Design the rod between piston and eye in a timber grapple's cylinder; it is exposed to bark and grit on every stroke of 160 mm. Take the piston's back as datum. The piston is 40 mm long, with an M30 × 2 thread over the first 29 mm and a 32 mm bore with an O-ring after it. The gland's seals and guides fit a 50 mm rod. The eye, a cross tube of 70 mm diameter, has its axis at 304 mm. Shocks of 350 bar push with 223 kN and pull with 154 kN, and the cylinder's end pins are up to 541 mm apart. One rod goes into each of 150 grapples a year.

The thread sets the material. Its relief groove is 27 mm thick. To the pull of 154 kN comes the oil that creeps between piston and shoulder as far as the O-ring: 35 MPa × 1159 mm² = 41 kN. That gives 195 kN / 573 mm² = 340 MPa in the groove, many times over. Hardened and tempered 42CrMo4 yields at about 650 MPa, and so bears a single shock 1.9 times over.

Fatigue decides how the piston is fitted. On a loose piston the stress would swing by 170 MPa about its mean, and an M30 thread bears only about 45 MPa without end. So the piston, gripped round its outside, is tightened against the shoulder with 1000 N m; this clamps it with some 209 kN, and the thread then feels only a small part of the swing. Even if the wrench's scatter takes a fifth of the clamping, a shock lifts the thread's load only from 167 to 195 kN, a swing of 14 kN / 573 mm² = 24 MPa about the mean. Tightening itself puts 209 kN / 573 mm² = 365 MPa of pull into the groove, or some 420 MPa together with its twist, still well below the yield. Square corners would multiply these stresses where the section changes, so the groove has radii of 1 mm, and the foot of the shoulder has one of 0.8 mm, which the 1 mm chamfer in the piston's bore clears.

In push, a 50 mm rod is far from buckling: even if it ran the whole 541 mm between pins, it would bear about 1080 kN by Johnson's formula, nearly five times the push. Euler's 2160 kN doesn't count, as so stout a rod yields first. The push enters over a shoulder, not through the thread.

The rod is turned from tempered bar. A 31.94 mm seat centres the piston and seals on its O-ring. An 18° cone behind it lets the rod seal climb on unhurt.

The far end is hollowed to 35 mm radius, to sit on the eye for welding. The surface is ground, and hard chromed after welding against grit.

CAD program (CadQuery, mm):

```python
"""Piston rod. Its end is hollowed to sit on the rod eye."""

import cadquery as cq

PIN_PLAY = 0.08  # off a pin, with room for its chrome
SLIP = 0.06  # off a spigot or a shaft that runs in oil
LEAD_IN = 1
SEAL_LEAD_IN = (2, 3)  # on the diameter, and its length: a cone of 18 degrees wherever a sliding seal climbs on
CYLINDER_SHUT = 381
ROD_D = 50
CAP_AT = 31
CAP_FLANGE = 20
CAP_SPIGOT = 12
CAP_NOSE = (66, 12)
PISTON_LENGTH = 40
PISTON_THREAD = (30, 2, 29)  # the piston is tightened on it with 1000 N m
PISTON_SEAT = 32
PISTON_RESERVE = 2  # to the cap, when the open jaws meet their stops
ROD_EYE_D = 70
THREAD_RELIEF = 4
GROOVE_RADIUS, SHOULDER_RADIUS = 1, 0.8  # against fatigue; the chamfer in the piston's bore clears the shoulder's
BARREL_AT = CAP_AT + CAP_FLANGE
PISTON_AT = BARREL_AT + CAP_SPIGOT + CAP_NOSE[1] + PISTON_RESERVE
ROD_LENGTH = CYLINDER_SHUT - PISTON_AT

ROD_END = ROD_LENGTH - 20

(thread, _, thread_length), d, seat = PISTON_THREAD, ROD_D - PIN_PLAY, PISTON_SEAT - SLIP
root = thread - 3
groove_start = thread_length - 2
groove_end = groove_start + THREAD_RELIEF

part = (
    cq.Workplane("XZ")
    .moveTo(0, 1)
    .lineTo(thread / 2 - 1.5, 1)
    .lineTo(thread / 2, 1 + 1.5)
    # thread relief
    .lineTo(thread / 2, groove_start)
    .lineTo(root / 2 + GROOVE_RADIUS, groove_start)
    .tangentArcPoint((-GROOVE_RADIUS, GROOVE_RADIUS))
    .lineTo(root / 2, groove_end - GROOVE_RADIUS)
    .tangentArcPoint((GROOVE_RADIUS, GROOVE_RADIUS))
    # piston seat and its shoulder
    .lineTo(seat / 2 - LEAD_IN, groove_end)
    .lineTo(seat / 2, groove_end + LEAD_IN)
    .lineTo(seat / 2, PISTON_LENGTH - SHOULDER_RADIUS)
    .tangentArcPoint((SHOULDER_RADIUS, SHOULDER_RADIUS))
    .lineTo((d - SEAL_LEAD_IN[0]) / 2, PISTON_LENGTH)
    .lineTo(d / 2, PISTON_LENGTH + SEAL_LEAD_IN[1])
    .lineTo(d / 2, ROD_END)
    .lineTo(0, ROD_END)
    .close()
    .revolve(360, (0, 0, 0), (0, 1, 0))
)

rod_eye = cq.Workplane("XZ", origin=(0, 0, ROD_LENGTH)).circle(ROD_EYE_D / 2).extrude(ROD_D, both=True)

result = part.cut(rod_eye)
```
